Please design the scrubbing sleeve for a pool-floor robot's rollers. It must loosen dirt from tile without scratching, and a fitter must be able to change it with the roller still on its axle.

It fits an ABS tube, a hexagon 50 mm across flats with 6 mm corners and a 2.5 mm wall. One flat has 14 holes of 4 mm, 6.5 mm each side of the flat's middle, seven to a row at 34 mm pitch, centred on the brush. The space along the tube runs from 119 mm on one side of the holes' middle to 127 mm on the other. The roller's rubber tyre beside it is 104 mm across, and the brush should reach the floor with it.

It turns at 57 rpm in chlorinated water, and a jam can put 8.6 N m on it. Quantity: 8,000 a year.

Chlorinated water and tile call for a soft, resistant rubber, so EPDM, compression moulded.

To come off without pulling the roller, the sleeve is split: a 1.5 mm seam runs along the middle of one flat, with a row of seven buttons on each side. Each button has a 4 mm neck as long as the tube's wall and a 5.6 mm tapered head that pulls through the hole. The bore is a hexagon of 49.7 mm, slightly tight, so the flats carry the torque and the buttons only hold the seam shut.

Twenty fins rise from a 61 mm core to just beyond the tyre's 104 mm. They taper from about 2.4 to 1.8 mm, and each tip lies 21 degrees round from its root, so a fin meets the tile at a slant and bends easily. Six slits, 3 mm wide, part them into seven bands that flex separately over joints in the tile. The tips slope by 1 mm along each band. The low end of each band is 104 mm across, so that all of the band reaches the floor with the tyre; the high end is 106 mm, and bends by the 1 mm that it stands beyond the tyre. With 104 mm at the high ends, the low ones would be 102 mm and run 1 mm clear of the floor.

Length is 236 mm, 118 mm each side of the holes' middle. That leaves a gap of 1 mm at the nearer end of the space and 9 mm at the other. Moulded rubber of this length can come out up to 2 mm long, 1 mm at each end, and the nearer gap just takes that up; a brush of 238 mm would have no gap there to spare.

CAD program (CadQuery, mm):

```python
"""Brush. A mat that is wrapped round the tube and buttoned to it, so that it is changed on the robot."""

import math
import cadquery as cq

ROLLER_R = 52  # the tyre's
HEX_AF = 50
HEX_R = 6
HEX_WALL = 2.5
BRUSH_L = 236  # leaves 1 mm at the nearer end of its space, for the spread of moulded rubber
BRUSH_CORE_R = 30.5
FINS, FIN_SWEEP, FIN_ROOT, FIN_TIP = 20, 21, 2.8, 1.6
SLITS, SLIT_PITCH, SLIT_W, SLIT_R, FIN_WAVE = 6, 36, 3, 39, 1
TIP_R = ROLLER_R + FIN_WAVE  # the bands' high ends; their low ends reach the floor with the tyre
SEAM_ANGLE, SEAM_W, BUTTONS, BUTTON_PITCH, BUTTON_X, BUTTON_D = 30, 1.5, 7, 34, 6.5, 4  # the brush is a mat, buttoned to its tube along both edges


def polar(r, degrees):
    return r * math.cos(math.radians(degrees)), r * math.sin(math.radians(degrees))


def spaced(count, pitch):
    return [(k - (count - 1) / 2) * pitch for k in range(count)]


def prism():
    """A workplane at the brush's lower end."""
    return cq.Workplane("XY", origin=(0, 0, -BRUSH_L / 2))


def hexagon(flats, r):
    return prism().polygon(6, flats / math.cos(math.pi / 6)).extrude(BRUSH_L).edges("|Z").fillet(r)


def turned(points):
    """A profile (radius, z) revolved about Z."""
    return cq.Workplane("XZ").polyline(points).close().revolve(360, (0, 0), (0, 1))


def fin():
    """One swept fin, from the core to the tip."""
    spine = [(BRUSH_CORE_R - 1, 0, FIN_ROOT), (TIP_R, FIN_SWEEP, FIN_TIP)]
    front, back = ([polar(r, angle + way * math.degrees(0.6 * thick / r)) for r, angle, thick in spine] for way in (-1, 1))
    return prism().polyline(front + back[::-1]).close().extrude(BRUSH_L)


def fin_edge():
    """The fins' free edge (radius, z): bands that slope up and down in turn, parted by slits."""
    points, half = [(TIP_R - FIN_WAVE, -BRUSH_L / 2)], SLIT_W / 2
    for k, z in enumerate(spaced(SLITS, SLIT_PITCH)):
        tip = TIP_R - FIN_WAVE * (k % 2)
        side = [(tip, half + 1), (tip - 1, half), (SLIT_R + 1, half), (SLIT_R, half - 1)]
        points += [(r, z - w) for r, w in side] + [(r, z + w) for r, w in side[::-1]]
    return points + [(TIP_R, BRUSH_L / 2)]


brush = prism().circle(BRUSH_CORE_R).extrude(BRUSH_L)
one_fin = fin()
for k in range(FINS):
    brush = brush.union(one_fin.rotate((0, 0, 0), (0, 0, 1), 360 * k / FINS))
brush = brush.cut(hexagon(HEX_AF - 0.3, HEX_R))  # stretched over the tube

seam = cq.Workplane("XY").box(7, SEAM_W, BRUSH_L).translate((BRUSH_CORE_R - 3, 0, 0))
brush = brush.cut(seam.rotate((0, 0, 0), (0, 0, 1), SEAM_ANGLE))
brush = brush.cut(turned([*fin_edge(), (TIP_R + 2, BRUSH_L / 2), (TIP_R + 2, -BRUSH_L / 2)]))

button = turned(
    [(0, 0), (BUTTON_D / 2, 0), (BUTTON_D / 2, -HEX_WALL), (BUTTON_D / 2 + 0.8, -HEX_WALL), (1, -HEX_WALL - 2.6), (0, -HEX_WALL - 2.6)]
).val()
# Across the seam and along the roller, from the brush's middle.
flat = cq.Plane(
    origin=(*polar(HEX_AF / 2, SEAM_ANGLE), 0),
    xDir=(*polar(1, SEAM_ANGLE + 90), 0),
    normal=(*polar(1, SEAM_ANGLE), 0),
)
buttons = (
    cq.Workplane(flat)
    .rarray(2 * BUTTON_X, BUTTON_PITCH, 2, BUTTONS)
    .eachpoint(lambda place: button.moved(place), useLocalCoordinates=True)
)
brush = brush.union(buttons)

result = brush
```
